- This hollow shaft takes a frameless motor's torque to a strain wave gear: 0.28 N m, up to 4,500 rpm.
- Zero is the face that the gear's cam sits on; plus is rearward.
- Cam: 11 mm bore, 4 thick, ahead of zero. It has no coupling, so it must run true. Four M2 screws on a 16 mm circle enter 4 mm.
- Front bearing: 20 x 32 x 7, from 2 to 9, inner ring 24.1 mm outside. It locates the shaft endways.
- Rotor: 15 mm bore, glued on, from 10.5 to 21.5.
- Rear bearing: 12 x 21 x 5, from 22 to 27, pushed forward with 20 N.
- End plate: 15 mm hole, from 28 to 29.
- Encoder hub: 11 mm bore, 6 long, starts at 30.2 and needs a stop; set screws press on the shaft.
- An 8.9 mm tube passes right through, turning 100 times slower.
- 1,000 a year.

Torque is no problem: at the 15 mm rotor seat it gives about 0.5 MPa. True running and thin walls decide the shape. Both journals and the seats of cam, rotor and hub are turned in one chucking, from 7075-T6, whose strength helps the small threads.

- The bore is 9.4 mm, 0.25 a side round the tube. That leaves 0.8 mm of wall in the cam and under the hub.
- The cam's pilot is 10.99 mm, with only 0.01 play.
- Blind M2 threads on the 16 mm circle leave 1 mm of metal under the 20 mm journal.
- A 23 mm collar takes the bearing's thrust on one side and stops the rotor on the other. It stays below the inner ring's 24.1 mm, so it can't rub the outer ring.
- From there the diameters only fall, 15, 12 and 11 mm, so rotor, bearing and hub all go on from the rear. The last step stops the hub.

The model, in FreeCAD:

```python
"""Motor shaft."""

import FreeCAD as App
import Part
from FreeCAD import Vector
from math import cos, radians, sin, tan


def spaced(count, first=0):
    return [first + k * 360 / count for k in range(count)]


def point_depth(d):
    return d / 2 / tan(radians(DRILL_POINT / 2))


PRESS = 0.01  # interference of a bearing ring or dowel
SLIP = 0.02  # play of a pilot
SNUG = 0.01  # play of the five pilots that centre the reducer and the motor shaft
BOND = 0.04  # play of a glued seat
EDGE = 0.2  # broken edge
LEAD = 0.3  # lead-in of a seat
BIG_LEAD = 0.5
DRILL_POINT = 118
CAP = {2: (0.4, 3.8, 1.5, 2.2, 4.2), 3: (0.5, 5.5, 2.5, 3.2, 5.8)}
PITCH = {1.6: 0.35, 2.5: 0.45, **{m: row[0] for m, row in CAP.items()}}
FRONT_BEARING = (20, 32, 7, 3, 15, 1.9)  # 6804
REAR_BEARING = (12, 21, 5, 2.4, 12, 1.4)  # 6801
WASHER_H = 1
CAM_W = 4
CAM_BORE = 11
CAM_SCREWS = spaced(4)
CAM_M, CAM_PCD = 2, 16  # leave a wall of 1 under the shaft's journal
YOKE_BORE = 15
YOKE_HUB_OUT = 0.5
FRONT_L = 19
SPIGOT_L = 3
MOTOR_L = 25
BEARING_SEAT = 3
WALL_END = BEARING_SEAT + FRONT_BEARING[2]
STATOR_SEAT = WALL_END + 2
RUN_OUT = 1  # drilled beyond a thread
PLATE_T = 5
PLATE_LIP_T = 1
HUB_L = 6
RING_GAP = 0.6  # between a magnet ring and its shield's floor, when the hub lies on its shoulder
SHIELD_T = 0.4
SHIELD_H = 3.8
STANDOFFS = {4: 3.3, 7: 5, 5: 4.5}  # from the front: length, depth of its thread
X_SPLINE = FRONT_L - SPIGOT_L
X_SHAFT = X_SPLINE + CAM_W
X_STATOR = FRONT_L + STATOR_SEAT
X_PLATE = FRONT_L + MOTOR_L
X_COVER = X_PLATE + PLATE_T
X_WASHER = X_COVER - PLATE_LIP_T - WASHER_H
X_REAR_BEARING = X_WASHER - REAR_BEARING[2]
POST_1, *_ = STANDOFFS
X_BOARD_1 = X_COVER + POST_1
X_HUB_1 = X_BOARD_1 - SHIELD_H + SHIELD_T + RING_GAP
SHAFT_BORE, SHAFT_PILOT, COLLAR_D, CAM_THREAD = 9.4, 5, 23, 4.8
COLLAR_START = FRONT_L + WALL_END - X_SHAFT
COLLAR_END = X_STATOR - YOKE_HUB_OUT - X_SHAFT
JOURNAL_START, JOURNAL_END = X_REAR_BEARING - X_SHAFT, X_WASHER + 1 - X_SHAFT
SHAFT_END_D, SHAFT_SHOULDER = 11, X_HUB_1 - X_SHAFT  # a step for the hub to stop on
SHAFT_END = SHAFT_SHOULDER + HUB_L
SHAFT_OUTSIDE = [
    (CAM_BORE - SNUG, -SHAFT_PILOT, LEAD), (CAM_BORE - SNUG, 0), (FRONT_BEARING[0] + PRESS, 0, EDGE), (FRONT_BEARING[0] + PRESS, COLLAR_START),
    (COLLAR_D, COLLAR_START, EDGE), (COLLAR_D, COLLAR_END, EDGE), (YOKE_BORE - BOND, COLLAR_END), (YOKE_BORE - BOND, JOURNAL_START, LEAD),
    (REAR_BEARING[0] + PRESS, JOURNAL_START), (REAR_BEARING[0] + PRESS, JOURNAL_END),
    (REAR_BEARING[0] - SLIP, JOURNAL_END + BIG_LEAD), (REAR_BEARING[0] - SLIP, SHAFT_SHOULDER), (SHAFT_END_D - SLIP, SHAFT_SHOULDER), (SHAFT_END_D - SLIP, SHAFT_END, LEAD),
]
SHAFT_INSIDE = [(SHAFT_BORE, -SHAFT_PILOT, EDGE), (SHAFT_BORE, SHAFT_END, EDGE)]
UP = Vector(0, 0, 1)


def section(outside, inside):
    """Half the section of a turned piece, between its two outlines."""
    corners = outside + inside[::-1]
    points = [Vector(d / 2, 0, z) for d, z, *_ in corners]
    outline = []
    for k, (corner, point) in enumerate(zip(corners, points)):
        if len(corner) == 3:
            size = corner[2]
            for neighbour in (points[k - 1], points[(k + 1) % len(points)]):
                outline.append(point + (neighbour - point).normalize() * size)
        else:
            outline.append(point)
    return Part.Face(Part.makePolygon(outline + outline[:1]))


def on_front(z, pcd, angles):
    """Places on a face that looks to the front."""
    return [Vector(pcd / 2 * cos(radians(a)), pcd / 2 * sin(radians(a)), z) for a in angles]


def drilled(places, d, depth):
    """Blind holes that end in the drill's point."""
    holes = []
    for place in places:
        holes.append(Part.makeCylinder(d / 2, depth, place, UP))
        holes.append(Part.makeCone(d / 2, 0, point_depth(d), place + UP * depth, UP))
    return holes


def tapped(places, m, thread):
    """Blind tapped holes: the thread at its major diameter, and the tap drill's hole beyond it."""
    holes = drilled(places, m - PITCH[m], thread + RUN_OUT)
    return holes + [Part.makeCylinder(m / 2, thread, place, UP) for place in places]


shaft = section(SHAFT_OUTSIDE, SHAFT_INSIDE).revolve(Vector(0, 0, 0), UP, 360)
shaft = shaft.cut(tapped(on_front(0, CAM_PCD, CAM_SCREWS), CAM_M, CAM_THREAD))

result = shaft
Part.show(result)
```
